- Carries a small motor and its two press-stud terminals. Datum: the motor's axis and back face; "forward" is away from the can.
- Can: 20.9 to 21.1 mm in diameter. The back has a boss 6.2 mm wide and 1.7 mm high, and two solder tabs 8 mm either side, 2 mm wide and 2 mm high.
- Terminals: 28 mm either side, 2.6 mm shanks through 2 mm of plastic, with sockets forward.
- Brass strips, 3.2 × 0.3 mm with 6.4 mm eyes, run from terminals to tabs on the forward face. Their inner ends turn 2 mm toward the can, along the tabs' outer sides.
- A mounting clip grips the can from 12.5 mm behind the back face.
- Its latch passes 13.1 mm below the axis. The neck is 14.2 mm wide; the ears at its forward end reach 10.3 mm either side, with their catching edge 1.35 mm behind the back face.
- Wheels turn 12 mm below the axis, beyond 29 mm either side.
- Load: 15 N forward on one terminal.
- 50,000 a year.

The plate must hold a can whose diameter varies by 0.2 mm. A plain bore would be loose or split, so the sleeve is 21.3 mm inside, with four crush ribs that leave 20.7 mm. The ribs yield to each can. The sleeve is 12.3 mm long and ends just before the clip.

The plate is 73 mm long and 2.5 mm thick. Its ends are 20.5 mm wide and clear the wheels; the middle widens to 26 mm round the sleeve. Grooves 0.5 mm deep seat the strips and leave the 2 mm that the rivets need. Windows let the tabs through to the strips.

A 15 N push acts 16 mm outside the sleeve. Even at 2 mm thickness throughout, 240 N mm gives only 14 MPa. Two keels under the sleeve end in 1 mm teeth, which the latch's ears hold; its neck between them stops the plate from rolling. ABS gives the stiffness, and moulding forms everything in one piece.

The part in CadQuery (millimetres):

```python
"""Motor plate. Its rear face is on z = 0, with the sleeve toward z and the sockets on the other side; y points down."""

import cadquery as cq
from math import degrees, radians, tan

DRAFT = 1
LEAN = tan(radians(DRAFT))
WALL = 2  # plastic left under the strips' grooves, for the rivets
GRID = 28
RIVET_HOLE = 2.7
TAG_D = 6.4
MOTOR_Y = 140.5
PLATE_L, PLATE_W, PLATE_T, PLATE_MID_L, PLATE_MID_W, PLATE_STEP_L, PLATE_STEP_R = 73, 20.5, 2.5, 43, 26, 2, 2
SLEEVE_D, SLEEVE_L = 24, 12.3  # its end stops on the clip
CRUSH_RIBS, CRUSH_W, CRUSH_H, CRUSH_PRESS = 4, 0.5, 0.3, 0.3  # they grip a can of 20.9 to 21.1, which the bore clears
RECESS_L, RECESS_W, RECESS_DEEP, TAB_WINDOW = 18, 6, 0.8, 1.8
CONDUCTOR_W = 3.2
MOTOR_D = 21
MOTOR_BOSS_D = 6.2
CLIP_Y = 158
STEM_WEB_W = 13
LATCH_PLAY = 0.15
KEEL_T, KEEL_L, CATCH_H, CATCH_Z, CATCH_L = 2, 10, 1, 1.5, 4  # the teeth stand on two keels
CATCH_REACH = CLIP_Y - MOTOR_Y - CATCH_Z + LATCH_PLAY  # from the clip's middle to the latch's ears
NECK_HALF = STEM_WEB_W / 2 + CATCH_REACH * LEAN * 2.2
KEEL_X, KEEL_LEAN = NECK_HALF + LATCH_PLAY, 3 * LEAN


def keels():
    """Two ribs under the sleeve, in the motor plate's frame; each has a tooth below the plate's edge, with a ramp behind it."""
    edge, tip = PLATE_MID_W / 2, PLATE_MID_W / 2 + CATCH_H
    side = [(0, -0.5), (edge - 0.5 * KEEL_LEAN, -0.5), (edge + CATCH_Z * KEEL_LEAN, CATCH_Z), (tip, CATCH_Z), (tip - CATCH_L * LEAN, CATCH_Z + CATCH_L),
            (edge - 0.5, KEEL_L), (0, KEEL_L)]
    return (
        cq.Workplane("XY", origin=(0, edge, -0.5))
        .rarray(2 * KEEL_X + KEEL_T, 1, 2, 1)
        .rect(KEEL_T, edge)
        .extrude(KEEL_L + 0.5, taper=DRAFT * 0.6)
        .intersect(cq.Workplane("YZ").polyline(side).close().extrude(edge, both=True))
        .cut(cq.Workplane("XY", origin=(0, 0, -0.5)).circle(SLEEVE_D / 2 - 0.5).extrude(SLEEVE_L))
    )


bore, outer = (MOTOR_D - CRUSH_PRESS) / 2, SLEEVE_D / 2

step = [((PLATE_MID_L - PLATE_STEP_L) / 2, PLATE_MID_W / 2), ((PLATE_MID_L + PLATE_STEP_L) / 2, PLATE_W / 2), (PLATE_L / 2 - PLATE_W / 2, PLATE_W / 2)]
end = step + [(x, -y) for x, y in reversed(step)]
middle = (
    cq.Workplane("XY")
    .polyline(end + [(-x, -y) for x, y in end])
    .close()
    .extrude(-PLATE_T)
    .edges("|Z")
    .edges("not(<X or >X)")
    .fillet(PLATE_STEP_R)
)
plate = (
    cq.Workplane("XY")
    .slot2D(PLATE_L, PLATE_W)
    .extrude(-PLATE_T)
    .union(middle)
    .faces("|Z")
    .edges()
    .fillet(0.5)
)

# sleeve, a seat for a 21 mm motor can
lean = SLEEVE_L * LEAN * 0.6
sleeve = (
    cq.Workplane("XZ")
    .polyline([(bore + CRUSH_H, -0.5), (outer + 0.45, -0.5), (outer + 0.45, 0), (outer + lean, 0), (outer, SLEEVE_L),
               (bore + CRUSH_H + lean + 0.3, SLEEVE_L), (bore + CRUSH_H + lean, SLEEVE_L - 0.3)])
    .close()
    .revolve(360, (0, 0, 0), (0, 1, 0))
    .edges("%CIRCLE")
    .filter(lambda e: outer - 0.1 < e.radius() < outer + 0.4)
    .fillet(0.3)
)
plate = plate.union(sleeve)
rib = (
    cq.Workplane("XZ")
    .polyline([(bore, 0), (bore + 0.7, 0), (bore + 0.7, SLEEVE_L - 0.4), (bore, SLEEVE_L - 2.4)])
    .close()
    .revolve(degrees(CRUSH_W / bore), (0, 0, 0), (0, 1, 0))
)
for k in range(CRUSH_RIBS):
    plate = plate.union(rib.rotate((0, 0, 0), (0, 0, 1), (k + 0.5) * 360 / CRUSH_RIBS))
plate = plate.union(keels())

# grooves for the strips, and the recess round the motor's boss
grooves = (
    cq.Workplane("XY", origin=(0, 0, -PLATE_T))
    .rect(2 * GRID, CONDUCTOR_W + 0.2)
    .extrude(PLATE_T - WALL)
    .rarray(2 * GRID, 1, 2, 1)
    .circle(TAG_D / 2 + 0.2)
    .extrude(PLATE_T - WALL)
)
recess = cq.Workplane("XY", origin=(0, 0, -PLATE_T)).rect(RECESS_L, RECESS_W).extrude(RECESS_DEEP)
holes = (
    cq.Workplane("XY")
    .circle(MOTOR_BOSS_D / 2 + 0.1)
    .rarray(2 * GRID, 1, 2, 1)
    .circle(RIVET_HOLE / 2)
    .rarray(RECESS_L - TAB_WINDOW, 1, 2, 1)
    .rect(TAB_WINDOW, RECESS_W)
    .extrude(-PLATE_T)
)

result = plate.cut(grooves).cut(recess).cut(holes)
```
